This lower hull carries every other piece of a pool cleaner in chlorinated water; 30,000 are needed yearly, each lifted in front with 110 N. In mm from mid-wheelbase, centre plane and tread (x rearward, z up), each side takes wheel bushings, bore 22.3, at x ±104, z 88.5, y 142, carrying 192 N at y 155; gear bushes 18 x 12 at x/z -70.6/128.3, -140.1/52.4 and 125.6/42.3, y 143; and a side plate, with 8.25 bores at x ±15, z 64.5/112.5 and snap hooks 10 wide at x 0, z 61.5/115.5. Inside or below sit brushes of radius 55 and 45 on the last two axes, out to y 128.1; a sealed box on x/y/z -54/±72/21 and 3/±72/21; floats at -137/±80/113.4 and 30/±109/49; a filter basket guided at x 82.5, its inlet 170 x 16 at x 54, z 96.5, over a foam gasket seated at z 92.5; rubber lips at x 34/70; three drain flaps; and the shell at z 150, held at 30/±137, 79/±137 and -126/±28/171.

One piece has to hold axles, gears and brushes in line, so I mould the whole hull in ASA, which stands sun and pool water. Its general wall is 3 mm, and it runs from a belly at z 14 to the shell's joint at z 150.

The belly rises into a tunnel over each brush, 3 mm clear of the fins. Cheeks at both sides close the tunnels and keep the brushes from moving outward.

Each wheel runs on a hollow 22 mm stub that reaches y 165. With 192 N at y 155, 23 mm from the stub's root, the bending stress is about 5 MPa. Keyways in the collar round it stop the bushing from turning.

A walled throat carries the inlet up to the basket. Posts hold floats and shell, and ribs guide the basket.

Two side slides form stubs, bush seats and low drain windows. A third forms the rear drain, which is the lowest when the cleaner hangs by its front.

The model, in build123d:

```python
"""Chassis."""

import math
from build123d import *

FRONT, REAR = -1, 1
DRAFT = 1  # degrees, on walls
FINE_DRAFT = 0.6  # on ribs, teeth and bores
PILOT = {2.9: 2.3, 3.5: 2.7, 4.2: 3.3}  # cored holes for thread-forming screws
CLEAR = {2.9: 3.2, 3: 3.4, 3.5: 3.9, 4: 4.4, 4.2: 4.6}
BOSS = {2.9: 6.5, 3.5: 7.5, 4.2: 8.5}
AXLE_X, AXLE_Z = 104, 88.5
TRACK_STRETCH = 0.6  # the rims stand this much over the track's seat and so keep it taut
HOOK_W = 10
STUB_D, STUB_Y, COLLAR_Y = 22, 165, 142
PLATE_TUBES = [(x, z) for x in (-15, 15) for z in (-24, 24)]  # about the plate's middle
PLATE_HOOK_Z, PLATE_SPIGOT = 27, 8
MODULE = 2
RING_TEETH, PINION_TEETH, BRUSH_TEETH = 71, 19, 20
PINION_ANGLE, BRUSH_ANGLE = 50, {FRONT: 45, REAR: 25}  # above the horizontal; outward from straight down
GEAR_BOSS_Y = 143
BUSH_OD = 18
BUSH_FLANGE = 24
PINION_REACH = MODULE * (RING_TEETH - PINION_TEETH) / 2
BRUSH_REACH = MODULE * (RING_TEETH - BRUSH_TEETH) / 2
PINION_X = -AXLE_X + PINION_REACH * math.cos(math.radians(PINION_ANGLE))
PINION_Z = AXLE_Z + PINION_REACH * math.sin(math.radians(PINION_ANGLE))
ROLLER = {end: (end * (AXLE_X + BRUSH_REACH * math.sin(math.radians(a))), AXLE_Z - BRUSH_REACH * math.cos(math.radians(a))) for end, a in BRUSH_ANGLE.items()}
FIN_BEND = 2  # in use the cleaner stands on its stretched tracks, and the floor bends the soft fins back by this much
FIN_DROP = FIN_BEND + TRACK_STRETCH  # of the straight fins' tips under the slack tracks' tread, from which all heights are given
ROLLER_R = {end: round(z + FIN_DROP, 1) for end, (x, z) in ROLLER.items()}
CHASSIS_WALL, CHASSIS_Y, CHASSIS_X = 3, 132, {FRONT: 160, REAR: 154}
BELLY_Z, SEAM_Z, HOOD_GAP, CHEEK_R = 14, 150, 3, 16
SHELF_Z = {end: z + ROLLER_R[end] + HOOD_GAP + CHASSIS_WALL for end, (x, z) in ROLLER.items()}
THROAT_X, THROAT_W, THROAT_L, THROAT_Z = 54, 16, 170, 92.5
WELLS, WELL_Z = [(-126, -28), (-126, 28)], 171  # the shell's front screws, reached through the hand hole; where it stands on their posts
BELLY_RIBS, BELLY_RIB_PITCH = 6, 36
FLANK_SCREWS = [(x, y) for x in (30, 79) for y in (-137, 137)]  # reached from below, between chassis and track
DRAIN_W, DRAIN_Z, DRAIN_H, DRAIN_PLUG_Z = 56, 21, 20, 49
DRAIN_PLUGS, REAR_DRAIN_Z = (-20, 0, 20), 128
SKIRT_X = (34, 70)
SKIRT_PLUGS = (-90, -45, 0, 45, 90)
PLUG_HOLE = 4
FLOAT_SIZE, FLOAT_RIB_Y, FLOAT_SINK = (33, 86, 46), 26, 8  # four floats of 114 cm3 leave 3.4 N of weight in water, between the axles
FLOAT_SEATS = [(x, side * y, z, turn) for x, y, z, turn in ((-137, 80, SHELF_Z[FRONT], 0), (30, 109, 49, 90)) for side in (-1, 1)]
SPLIT_X = 12
FRONT_CREASES = [
    [(-175, 0, 153), (-174, 60, 153), (-170, 108, 153.5), (-162, 131, 159), (-137, 140.5, 177.5), (-108, 142, 190), (-60, 142, 193.5), (SPLIT_X, 142, 194)],
    [(-168, 0, 162), (-167, 58, 162), (-163, 104, 163), (-154, 126, 170), (-135, 134.5, 190), (-109, 137, 200.5), (-60, 137, 204), (SPLIT_X, 137, 205)],
    [(-161, 0, 172), (-160, 56, 172), (-156, 99, 173), (-147, 119, 182), (-131, 128, 202), (-108, 131.5, 210), (-60, 132, 212), (SPLIT_X, 132, 212)],
]
REAR_CREASES = [
    [(166, 0, 166), (165, 60, 166), (163, 105, 168), (156, 129, 174), (134, 140, 184), (102, 142, 190.5), (60, 142, 193.5), (SPLIT_X, 142, 194)],
    [(165, 0, 173), (164, 58, 173), (161, 102, 175), (153, 124, 181), (131, 134.5, 192), (99, 137, 200), (58, 137, 204), (SPLIT_X, 137, 205)],
    [(163, 0, 180), (162, 56, 180), (158, 98, 182), (149, 118, 188), (128, 128.5, 199), (95, 131.5, 208), (55, 132, 211.5), (SPLIT_X, 132, 212)],
]
BOX_FEET = [(x, y) for x in (-54, 3) for y in (-72, 72)]
BASKET_X = (35, 130)
BASKET_Y = 112
GUIDE_T = 1.6
GUIDE_Z = 148
BASKET_MID = sum(BASKET_X) / 2


def lean(height, draft=DRAFT):
    return abs(height) * math.tan(math.radians(draft))


def polar(r, degrees, about=(0, 0)):
    return (about[0] + r * math.cos(math.radians(degrees)), about[1] + r * math.sin(math.radians(degrees)))


def flank(side):
    """The plane of one side of the chassis: sketch x is the product's x on the left, sketch y is up, offsets go outward."""
    return Plane((0, 0, 0), (-side, 0, 0), (0, side, 0))


def oblong(x0, x1, y0, y1, r=0, inset=0):
    with BuildSketch() as outline:
        with Locations(((x0 + x1) / 2, (y0 + y1) / 2)):
            if r:
                RectangleRounded(x1 - x0 - 2 * inset, y1 - y0 - 2 * inset, r - inset)
            else:
                Rectangle(x1 - x0 - 2 * inset, y1 - y0 - 2 * inset)
    return outline.sketch


def figure(points):
    return Face(Wire.make_polygon([Vector(*p) for p in points]))


def between(first, z0, second, z1, on=Plane.XY):
    """The ruled solid between two outlines."""
    wires = [(on.offset(z).location * outline).faces()[0].outer_wire() for outline, z in ((first, z0), (second, z1))]
    return Solid.make_loft(wires, ruled=True)


def slab(x0, x1, y0, y1, z0, z1, r=0, draft=DRAFT, on=Plane.XY, mode=Mode.ADD):
    """A drafted block that has its sizes at z0 and narrows toward z1."""
    add(between(oblong(x0, x1, y0, y1, r), z0, oblong(x0, x1, y0, y1, r, lean(z1 - z0, draft)), z1, on), mode=mode)


def posts(spots, z0, z1, d, draft=FINE_DRAFT, on=Plane.XY, mode=Mode.ADD):
    """Round posts, d across at z1 and thicker toward z0."""
    solids = []
    for spot in spots:
        root = Plane(on.from_local_coords((*spot, z0)), on.x_dir, on.z_dir * math.copysign(1, z1 - z0))
        solids.append(Solid.make_cone(d / 2 + lean(z1 - z0, draft), d / 2, abs(z1 - z0), root) if draft else Solid.make_cylinder(d / 2, abs(z1 - z0), root))
    add(solids, mode=mode)


def holes(spots, z0, z1, d, draft=0, lead=0, on=Plane.XY):
    """Cored holes that open at z0, with a lead-in there."""
    posts(spots, z0, z1, d, draft, on, Mode.SUBTRACT)
    if lead:
        posts(spots, z0, z0 + math.copysign(lead + 0.1, z1 - z0), d + 2 * lean(z1 - z0, draft) - 0.2, 45, on, Mode.SUBTRACT)


def pilots(spots, z0, z1, screw, on=Plane.XY):
    """Drafted holes for thread-forming screws, open at z0."""
    holes(spots, z0, z1, PILOT[screw] + 0.1 - 2 * lean(z1 - z0, FINE_DRAFT), FINE_DRAFT, 0.4, on)


def across(profile, y0, y1):
    """A side outline in (x, z), drawn across the product."""
    return Solid.extrude(Plane.XZ.offset(-y0).location * (figure(profile) if isinstance(profile, list) else profile).faces()[0], (0, y1 - y0, 0))


def level(plan, z, grow=0):
    """A plan outline as a flat row, moved outward by grow."""
    row = [Vector(p[0], p[1], z) for p in plan]
    return [p + out * grow for p, out in zip(row, outward(row))]


def outward(row):
    way = math.copysign(1, row[0].X)
    along = [(b - a) for a, b in zip(row, row[2:])]
    return [Vector(way, 0, 0), *(Vector(way * t.Y, -way * t.X, 0).normalized() for t in along), Vector(0, 1, 0)]


STATIONS = [0, 55, 100, 125, 152, 183, 228, 290]  # run of a crease at each of its points


def horseshoe(row):
    points = [Vector(p.X, -p.Y, p.Z) for p in row[:0:-1]] + list(row)
    rate = (row[-1].X - row[-2].X) / (STATIONS[-1] - STATIONS[-2])
    return Edge.make_spline(points, [Vector(-rate, 0, 0), Vector(rate, 0, 0)], parameters=[-s for s in STATIONS[:0:-1]] + STATIONS, scale=False)


def skin(rows, rear_rows=None):
    """The solid through those rows; without rear rows it ends flat at the lid's joint."""
    wires = []
    for k, row in enumerate(rows):
        front = horseshoe(row)
        wires.append(Wire([front, horseshoe(rear_rows[k]) if rear_rows else Edge.make_line(front @ 1, front @ 0)]))
    return Solid.make_loft(wires, ruled=True)


def skirt(creases, z):
    """The row at which the skirt under the lowest crease reaches z."""
    row = [Vector(*p) for p in creases[0]]
    return [Vector(p.X, p.Y, z) + out * lean(p.Z - z) for p, out in zip(row, outward(row))]


def hood_line(end, wall, floor, out):
    """Edges from the belly up round a roller, that wall outside its tunnel, and on to out."""
    r, (x, z) = ROLLER_R[end] + HOOD_GAP + wall, ROLLER[end]
    start, middle, top = (polar(r, 90 + end * a, (x, z)) for a in (88, 45, 0))
    foot = Line((start[0] - end * lean(start[1] - floor, 2), floor), start)
    ThreePointArc(start, middle, top)
    return foot @ 0, Line(top, (end * out, top[1])) @ 1


def tub_room(wall, top=SEAM_Z + 5):
    """The room in the chassis, as far as that wall leaves it."""
    floor = BELLY_Z + wall
    with BuildSketch() as profile:
        with BuildLine():
            for end, x in CHASSIS_X.items():
                foot, corner = hood_line(end, wall, floor, x - wall - lean(SEAM_Z - SHELF_Z[end]))
                Line((0, floor), foot)
                Polyline(corner, (end * (x - wall + lean(top - SEAM_Z)), top), (0, top))
        make_face()
    half = CHASSIS_Y - wall
    return across(profile.sketch, -140, 140) & between(oblong(-200, 200, 0.7 - half, half - 0.7), floor - 1, oblong(-200, 200, -0.7 - half, half + 0.7), top + 1)


def roller_tunnel(end):
    with BuildSketch() as profile:
        with BuildLine():
            foot, corner = hood_line(end, 0, 0, 190)
            Polyline(corner, (end * 190, 0), foot)
        make_face()
    half = CHASSIS_Y - CHASSIS_WALL
    return across(profile.sketch, -140, 140) & between(oblong(-200, 200, -0.5 - half, half + 0.5), -1, oblong(-200, 200, 0.6 - half, half - 0.6), 120)


def on_flank(side, spots):
    return [(-side * x, z) for x, z in spots]


GEAR_SEATS = [(PINION_X, PINION_Z), ROLLER[FRONT], ROLLER[REAR]]
AXLES = [(-AXLE_X, AXLE_Z), (AXLE_X, AXLE_Z)]
FLOAT_PLACES = [Pos(x, y, z) * Rot(0, 0, turn) for x, y, z, turn in FLOAT_SEATS]
FLOAT_GRIP = FLOAT_SIZE[2] - FLOAT_SINK
POST_TOPS = [((x, y), z + FLOAT_GRIP) for x, y, z, turn in FLOAT_SEATS] + [(spot, WELL_Z) for spot in WELLS]
POST_PILOT = 14
DRAINS = [Plane((0, side * CHASSIS_Y, DRAIN_PLUG_Z), (-side, 0, 0), (0, side, 0)) for side in (-1, 1)]
DRAINS.append(Plane((CHASSIS_X[REAR] - lean(SEAM_Z - REAR_DRAIN_Z), 0, REAR_DRAIN_Z), (0, 1, 0), (1, 0, 0)))  # empties it as it hangs by its handle


def throat_plan(grow, z):
    return oblong(THROAT_X - THROAT_W / 2, THROAT_X + THROAT_W / 2, -THROAT_L / 2, THROAT_L / 2, 3, -grow - lean(THROAT_Z - z))


rim = SEAM_Z - CHASSIS_WALL
with BuildPart() as guides:
    for side in (-1, 1):
        slab(BASKET_MID - GUIDE_T / 2, BASKET_MID + GUIDE_T / 2, *sorted((side * (BASKET_Y + 0.3), side * (CHASSIS_Y + 5))), GUIDE_Z, 60, draft=-FINE_DRAFT)
    for spot, top in POST_TOPS:  # posts of the floats and of the shell
        posts([spot], BELLY_Z, top, 11)
    for place in FLOAT_PLACES:  # ribs that carry each float and keep it from turning
        for y in (-FLOAT_RIB_Y, FLOAT_RIB_Y):
            add(place * between(oblong(-12.5, 3.5, y - 1.4, y + 1.4), -35, oblong(-12, 3, y - 0.95, y + 0.95), FLOAT_SINK))
    add(tub_room(CHASSIS_WALL - 1, WELL_Z + 1), mode=Mode.INTERSECT)
with BuildPart() as chassis:
    with BuildSketch(Plane.XZ):
        with BuildLine():
            for end, x in CHASSIS_X.items():
                cheek = ThreePointArc(*(polar(CHEEK_R, end * a - 90, ROLLER[end]) for a in (86, 55, 24)))
                Polyline(cheek @ 1, (ROLLER[end][0] - end * ROLLER_R[end], BELLY_Z), (0, BELLY_Z))
                Polyline(cheek @ 0, (end * (x - lean(SEAM_Z - SHELF_Z[end] + 5)), SHELF_Z[end] - 5), (end * x, SEAM_Z), (0, SEAM_Z))
        make_face()
    extrude(amount=CHASSIS_Y, both=True)
    add([roller_tunnel(FRONT), roller_tunnel(REAR)], mode=Mode.SUBTRACT)
    add(skin(*([level(skirt_points, rim, -0.8), level(skirt_points, SEAM_Z, -0.5)] for skirt_points in ([tuple(p) for p in skirt(c, SEAM_Z)] for c in (FRONT_CREASES, REAR_CREASES)))))
    add(tub_room(CHASSIS_WALL), mode=Mode.SUBTRACT)

    add(between(throat_plan(2.5, BELLY_Z + 1), BELLY_Z + 1, throat_plan(2.5, THROAT_Z), THROAT_Z))
    for k in range(BELLY_RIBS):  # guide ribs under the belly
        y = BELLY_RIB_PITCH * (k - (BELLY_RIBS - 1) / 2)
        slab(-72, 20, y - 1.1, y + 1.1, BELLY_Z + 1, BELLY_Z - 4, 0.8, 3)
    posts([(0, 0)], BELLY_Z + 1, BELLY_Z - 4, 6, 3)  # foot of the sprue
    add(guides.part)
    posts(BOX_FEET, BELLY_Z + 1, BELLY_Z + 7, 13)

    add(between(throat_plan(0, BELLY_Z - 1), BELLY_Z - 1, throat_plan(0, THROAT_Z), THROAT_Z), mode=Mode.SUBTRACT)
    holes(FLANK_SCREWS, SEAM_Z, rim, CLEAR[4.2])
    for spot, top in POST_TOPS:
        holes([spot], top - 75, top - POST_PILOT, 6.4, FINE_DRAFT)
        pilots([spot], top, top - POST_PILOT, 4.2)
    holes(BOX_FEET, BELLY_Z, BELLY_Z + 4, 8.6, DRAFT)
    holes(BOX_FEET, BELLY_Z + 7, BELLY_Z + 4, CLEAR[4.2])
    holes([(x, y) for x in SKIRT_X for y in SKIRT_PLUGS], BELLY_Z, BELLY_Z + CHASSIS_WALL + 1, PLUG_HOLE)

    for side in (-1, 1):
        on, inner = flank(side), CHASSIS_Y - 5
        axles, seats = on_flank(side, AXLES), on_flank(side, GEAR_SEATS)
        posts(axles, CHASSIS_Y - 1, COLLAR_Y, 34, on=on)
        holes(axles, COLLAR_Y, CHASSIS_Y, 29, FINE_DRAFT, on=on)
        for x, z in axles:  # keyways of the bushing's lugs
            slab(x - 19, x + 19, z - 3, z + 3, COLLAR_Y - 4.5, COLLAR_Y + 1, draft=-DRAFT, on=on, mode=Mode.SUBTRACT)
        posts(axles, CHASSIS_Y - 1, STUB_Y, STUB_D, on=on)
        holes(axles, STUB_Y, CHASSIS_Y, STUB_D - 5.6, FINE_DRAFT, 0.4, on=on)
        posts(axles, CHASSIS_Y - 1, STUB_Y, BOSS[4.2] - 0.5, on=on)
        pilots(axles, STUB_Y, CHASSIS_Y + 2, 4.2, on)
        posts(seats, CHASSIS_Y - 1, GEAR_BOSS_Y, BUSH_FLANGE - 0.5, on=on)
        holes(seats, GEAR_BOSS_Y, inner, BUSH_OD - 0.08, lead=0.4, on=on)  # the gears keep the bushes in
        spigots = [(x, AXLE_Z + z) for x, z in PLATE_TUBES]
        posts(spigots, CHASSIS_Y - 1, CHASSIS_Y + 7, PLATE_SPIGOT - 0.3, on=on)
        holes(spigots, CHASSIS_Y + 7, CHASSIS_Y, 3.4, FINE_DRAFT, on=on)
        for way in (-1, 1):  # sockets of the side plate's hooks
            slab(-HOOK_W / 2 - 0.3, HOOK_W / 2 + 0.3, *sorted((AXLE_Z + way * (PLATE_HOOK_Z + 0.05), AXLE_Z + way * (PLATE_HOOK_Z - 2.8))), inner, CHASSIS_Y + 1, draft=0, on=on, mode=Mode.SUBTRACT)
    for on in DRAINS:
        for way in (-1, 1):
            slab(*sorted((way * 2, way * (DRAIN_W / 2 - 3))), DRAIN_Z - DRAIN_PLUG_Z, DRAIN_Z + DRAIN_H - DRAIN_PLUG_Z, -5, 1, 3, -DRAFT, on, Mode.SUBTRACT)
        holes([(x, 0) for x in DRAIN_PLUGS], 1, -5, PLUG_HOLE, on=on)

result = chassis.part
```
